Design the left one of two rails on which a leg trainer's carriage rolls. It slopes at 48° and stands on a level plate.

Distances run up the slope from the point where the rail's centre line meets that plate, and inward from the rail's outer side plane:

- Load rollers, Ø80 × 26, run inside, centred 34 mm in, with 2 mm of play. They must not lift out.
- Side rollers, Ø48 × 19, run on the centre line. Their axes are 29 mm in, with 1 mm of play.
- The carriage frame passes 66 mm in.
- The top cross tube takes two M10 bolts at 1,944 mm: one from the side, 1 mm above the centre line, and one from above, 36 mm in.
- The seat member takes two M10 bolts from below at 121 and 191 mm, 36 mm in.

A load roller brings up to 3 kN. The rail is supported at both ends. 1,500 a year.

A channel open toward the carriage does both jobs: its flanges hold the load rollers down and up, and its web guides the side rollers. It is 94 mm high in 6 mm sheet, which leaves 82 mm inside for the 80 mm rollers. The flanges reach 54 mm in, past the rollers' far edge at 47 mm and 12 mm short of the carriage.

The side rollers put the web's inner face 29 − 24 − 1 = 4 mm in, so the 6 mm web stands 2 mm out past the brief's side plane. Distances here still run from that plane; the model's run from the web's outer face.

With a roller at mid-span, 3,000 × 1,944 / 4 = 1.5 kNm gives about 52 MPa in S355, from plain bending alone.

Twist and the flanges set the sheet. In 4 mm, the shear centre would lie 18 mm outside the web, so the roller would twist the rail with 3,000 × (34 + 18) = 156 Nm. That turns the middle by 6° if the ends are held against warping and by 10° if they are not; at about 6° the roller's 2 mm of play is gone and it jams between the flanges. The flange also bends crosswise under the roller: with its bend taken as rigid, 6 × 3,000 / (π × 4²) is some 360 MPa, the yield of S355.

In 6 mm, the roller is 36 mm from the web's outer face and the shear centre again 18 mm outside it. The twisting moment is 3,000 × (36 + 18) = 162 Nm, but it turns the middle by only 2.3 to 3.3°, and the crosswise stress is 6 × 3,000 / (π × 6²) = 160 MPa.

The extra 2 mm lies on the outside, so that the rollers keep their room. The designers of the parts around the rail are asked to follow: the right rail takes the same sheet, the lock rods move 2 mm out with their brackets and gussets, the bottom stop under the lower flange moves 2 mm down, square to the slope, and the seat member's bolts become 30 mm long instead of 25.

A 17 mm bevel joins web and flange, so each corner is two 45° bends with a 6 mm inner radius. The flat of the flange starts about 20 mm in, just clear of the roller's edge at 21 mm.

The blank is laser cut with its 11 mm holes and bent on the brake, lips first. The foot is cut to 48°, so that the rail stands level on its plate.

The model, in OpenSCAD:

```openscad
// Left rail.

$fn = 96;

M10_CLEAR = 11;
SLOPE = 48;
RAIL_L = 1965;
RAIL_H = 94;
RAIL_W = 56;
RAIL_BEVEL = 17;
RAIL_T = 6;
WEB_V = 348;  // the web's outer face lies 2 mm outside the brief's side plane
RACE = RAIL_H / 2 - RAIL_T;
TOP_U = 1944;
TOP_H = 80;
FLANGE_V = 310;
TOP_N = RACE - TOP_H / 2;
SEAT_U = 156;
SEAT_BOLT = 35;
SIDES = [1, -1];

function polar(centre, radius, angle) = centre + radius * [cos(angle), sin(angle)];

// A hole of diameter d that reaches depth to either side of the origin.
module drill(d, depth) {
    cylinder(d = d, h = 2 * depth, center = true);
}

// A sheet through sections of four points each, closed at both ends.
module sheet(sections) {
    last = 4 * (len(sections) - 1);
    polyhedron(
        points = [for (section = sections) each section],
        faces = [
            [0, 1, 2, 3],
            for (i = [0 : 4 : last - 4], k = [0 : 3])
                let (n = (k + 1) % 4)
                [i + n, i + k, i + 4 + k, i + 4 + n],
            [last + 3, last + 2, last + 1, last]
        ]
    );
}

// A channel whose foot is cut square through the sheet, to stand level on its plate.
module right_rail() {
    h = RAIL_H / 2;
    b = RAIL_BEVEL;
    r = 2 * RAIL_T;
    skin = [[-RAIL_W, -h], [-b, -h], [0, b - h], [0, h - b], [-b, h], [-RAIL_W, h]];

    // each bend turns the sheet by 45 degrees: its centre and the angle it starts at
    bends = [
        for (i = [0 : 3])
            let (angle = -90 + 45 * i)
            [polar(skin[i + 1], -r / cos(22.5), angle + 22.5), angle]
    ];
    feet = [
        for (bend = bends)
            -min([for (radius = [r, r - RAIL_T], a = [0, 45]) polar(bend[0], radius, bend[1] + a)[1]]) / tan(SLOPE)
    ];

    // section across the sheet, from the foot at u to the top end
    function section(u, outer, inner) = [
        [u, outer[0], outer[1]],
        [u, inner[0], inner[1]],
        [RAIL_L, inner[0], inner[1]],
        [RAIL_L, outer[0], outer[1]]
    ];

    steps = ceil($fn / 8);
    flange_y = FLANGE_V - WEB_V;

    difference() {
        sheet([
            section(feet[0], skin[0], skin[0] + [0, RAIL_T]),
            for (i = [0 : 3], j = [0 : steps])
                let (centre = bends[i][0], angle = bends[i][1] + 45 * j / steps)
                section(feet[i], polar(centre, r, angle), polar(centre, r - RAIL_T, angle)),
            section(feet[3], skin[5], skin[5] - [0, RAIL_T])
        ]);

        translate([TOP_U, 0, TOP_N])
            rotate([90, 0, 0])
                drill(M10_CLEAR, depth = RAIL_T + 1);
        translate([TOP_U, flange_y, h])
            drill(M10_CLEAR, depth = RAIL_T + 1);
        for (s = SIDES)
            translate([SEAT_U + s * SEAT_BOLT, flange_y, -h])
                drill(M10_CLEAR, depth = RAIL_T + 1);
    }
}

mirror([0, 1, 0])
    right_rail();
```
